Fingers need something comfortable to pull on under the carrying grip of an 8 kg instrument. The grip above is a thin moulded cover with open ribs, and your piece closes it from below.

Take the cover's seam as z = 0. Three ribs run along the grip at 4.5 mm spacing, the middle one 1.7 mm in front of your piece's centre line. Their lower edges lie at z = -3.5 and are 1.9 mm wide. Along the rear, the cover ends in a lip at z = 0, from 14 to 11 mm behind your centre line. Walls at 49.1 mm either side of the middle close the ends. The pocket's floor is at z = -26.5, and fingers need at least 18 mm of height.

The hand pulls straight up with 330 N in the worst case. Nobody should have to trust an adhesive with that. Quantity: 3,000 a year.

I make it a shallow channel, the lower half of a flattened tube: 28 mm wide, 6.5 mm deep, with both long edges rounded at 6.5 mm radius. Fingers meet no sharp edge and keep 20 mm of height above the pocket's floor.

The wall is 3 mm, which puts the inner floor at z = -3.5, exactly where the ribs end. The pull therefore goes by contact into the ribs. Adhesive only keeps the piece from dropping out when nobody is lifting. Spread over the whole underside, 330 N / (98 x 28) is 0.12 MPa. On the three ribs it is 330 N / (3 x 1.9 x 97.7) = 0.59 MPa, still very little for PC-ABS, which yields at roughly 50 MPa.

It is 97.7 mm long, leaving about 0.3 mm at each end wall. The ends taper by 1 degree toward the bottom, so it leaves the mould's cavity upward, wide side first. Injection-moulded PC-ABS V0 suits an instrument housing and bonds well to a cover of the same plastic.

The part in CadQuery (millimetres):

```python
"""Grip liner. The grip's rounded underside; z = 0 on its seam with the cover."""

from math import radians, tan
import cadquery as cq

WALL = 3
GAP = 0.3
DRAFT = 1
GRIP_R, GRIP_W, POCKET_X = 6.5, 28, 49


def pad(w, h, length, draft=0):
    """A block below z = 0 whose ends narrow from its plane by the draft."""
    less = length * tan(radians(draft))
    return (
        cq.Workplane("XZ")
        .polyline([
            (-w / 2, 0),
            (w / 2, 0),
            (w / 2 - less, -length),
            (-w / 2 + less, -length),
        ])
        .close()
        .extrude(h / 2, both=True)
    )


result = (
    cq.Workplane("YZ")
    .slot2D(GRIP_W, 2 * GRIP_R)
    .extrude(POCKET_X, both=True)
    .cut(
        cq.Workplane("YZ")
        .slot2D(GRIP_W - 2 * WALL, 2 * (GRIP_R - WALL))
        .extrude(POCKET_X + 1, both=True)
    )
    .intersect(pad(2 * POCKET_X - GAP, 2 * GRIP_W, GRIP_R + 1, DRAFT))
)
```
